Needed: 5,000 covers a year to close the encoder room at the back of a servo motor to IP65. Datum: the housing's rear face and the shaft axis; x rearward, y across, z up.
- The face is 79.5 mm wide and runs from z -39.8 to 48.8. Its opening is 73.5 mm wide, from z -36.8 to 45.8.
- M3 threads at y ±19, z -35 and +43, for M3 x 10 screws to ISO 10642 with a sealing coat under the head. The bosses round the lower two come within 36.5 mm of the axis.
- A sponge gasket 1.5 mm thick lies on the face and must end up 1.0 mm thick, however hard the screws are pulled.
- Four M4 screws at y ±35.5, z -35.5 and +37 must stay reachable from behind.
- Nothing may stand proud of the rear surface. The encoder ends 14.5 mm inside the face.
- The only load is knocks in handling.

Nothing here needs a machined fit, so the cover is die-cast in A380 and used as cast, screw holes included. Its end wall is 2.5 mm thick and the whole cover ends 5.5 mm behind the housing face.

Round each screw a collar 5.6 mm across reaches 1 mm past the sealing face and lands on the housing. The screws clamp metal to metal and the gasket always stops at 1.0 mm. The collars break the gasket's inner edge and are not tight themselves, so the coat under the screw heads must keep water out of the holes; plain screws would lose IP65.

A ring about 72 mm across enters the opening by 1.5 mm and keeps the cover within 0.9 mm sideways and downward while the screws go in. It clears the lower bosses by about 0.6 mm, enough for cast tolerances. Upward it has almost 9 mm of room, so there the first screws place the cover.

The outline repeats the notches at the corners, so a key reaches the M4 screws. The M3 heads are countersunk flush. Outer sides lean by 2 degrees to leave the die.

The model, in OpenSCAD:

```openscad
// Rear cover. Here x = 0 is the motor's flange face, and the housing's rear face lies at x = 246.5 (REAR_END).

$fn = 96;
eps = 0.01;

SIDES = [1, -1];
STOCK = 0.6;  // on the housing's machined faces; the cover has none
WALL = 3;
SUNK_D = 6.8;  // for M3 heads to ISO 10642
HALF = 40.5;
HOUSING_L = 187;
CORNER_R = 2.5;
REAR_END = 246.5;
LENGTH = 252;
REAR_TOP = 49.5;
REAR_DRAFT = 0.7;
NOTCH = 31;
NOTCH_R = 4.5;
GROOVE_Z = [32.5, 45.5];
COVER_SCREWS = [for (z = [-35, 43], s = SIDES) [s * 19, z]];
COVER_GAP = 1;
COLLAR_R = 2.8;
COVER_T = 2.5;
COVER_LIP_D = 72;
COVER_X = REAR_END + COVER_GAP;
COVER_STEP = 1;
BOSS_R = 3.6;

function lean(height, angle) = height * tan(angle);

REAR_INSET = lean(REAR_END - HOUSING_L + STOCK, REAR_DRAFT);
inner = LENGTH - COVER_T;

// A block with corners of radius r. It has its size at zs[0]; its sides lean in by taper toward zs[1].
// Both ends run on by over, along the same slopes.
module block(xs, ys, zs, r, taper = 0, over = 0) {
    height = zs[1] - zs[0];
    hull()
        for (x = [min(xs) + r, max(xs) - r], y = [min(ys) + r, max(ys) - r])
            translate([x, y, zs[0] - over])
                cylinder(h = height + 2 * over,
                         r1 = r + lean(over, taper),
                         r2 = r - lean(height + over, taper));
}

// Round bosses or holes, of radius r at zs[0], that narrow by taper down to zs[1].
module boss(places, r, zs, taper = 0) {
    height = zs[0] - zs[1];
    for (at = places)
        translate([at[0], at[1], zs[1]])
            cylinder(h = height, r1 = r - lean(height, taper), r2 = r);
}

// The rear housing's outline, with its four screw notches, drawn in by inset at xs[0] and leaning in toward xs[1].
module rear_shape(xs, inset = 0, taper = 0, top = REAR_TOP) {
    difference() {
        block([inset - HALF, HALF - inset], [inset - HALF, top - inset], xs, CORNER_R, taper);
        for (side = SIDES) {
            across = [side * (NOTCH - inset), side * (HALF + 10)];
            block(across, [-HALF - 10, inset - NOTCH], xs, NOTCH_R + inset, -taper, eps);
            block(across, [GROOVE_Z[0] - inset, GROOVE_Z[1] + inset + (inset > 2 ? 10 : 0)],
                  xs, NOTCH_R + inset, -taper, eps);
        }
    }
}

// Drawn with the motor's axis upright, then laid along x
module cover() {
    difference() {
        union() {
            difference() {
                rear_shape([COVER_X, LENGTH], REAR_INSET, 2, top = REAR_TOP - COVER_STEP);
                rear_shape([COVER_X - eps, inner], REAR_INSET + WALL + 0.2, 3);
            }
            boss(COVER_SCREWS, BOSS_R + 0.9, [inner + eps, COVER_X], 3);
            boss(COVER_SCREWS, COLLAR_R, [COVER_X + eps, REAR_END], 5);
            // pilot
            rotate_extrude($fn = 240)
                polygon([
                    [COVER_LIP_D / 2 + 1, inner + eps],
                    [COVER_LIP_D / 2 + 0.9, COVER_X],
                    [COVER_LIP_D / 2, COVER_X],
                    [COVER_LIP_D / 2 - 0.3, REAR_END - 1.5],
                    [COVER_LIP_D / 2 - 1.9, REAR_END - 1.5],
                    [COVER_LIP_D / 2 - 2.2, inner + eps]
                ]);
        }
        boss(COVER_SCREWS, SUNK_D / 2 + eps, [LENGTH + eps, LENGTH - 1.6], 45);
        boss(COVER_SCREWS, 1.8, [LENGTH - 1.6 + eps, REAR_END - eps], 2);
    }
}

rotate([90, 0, 90]) cover();
```
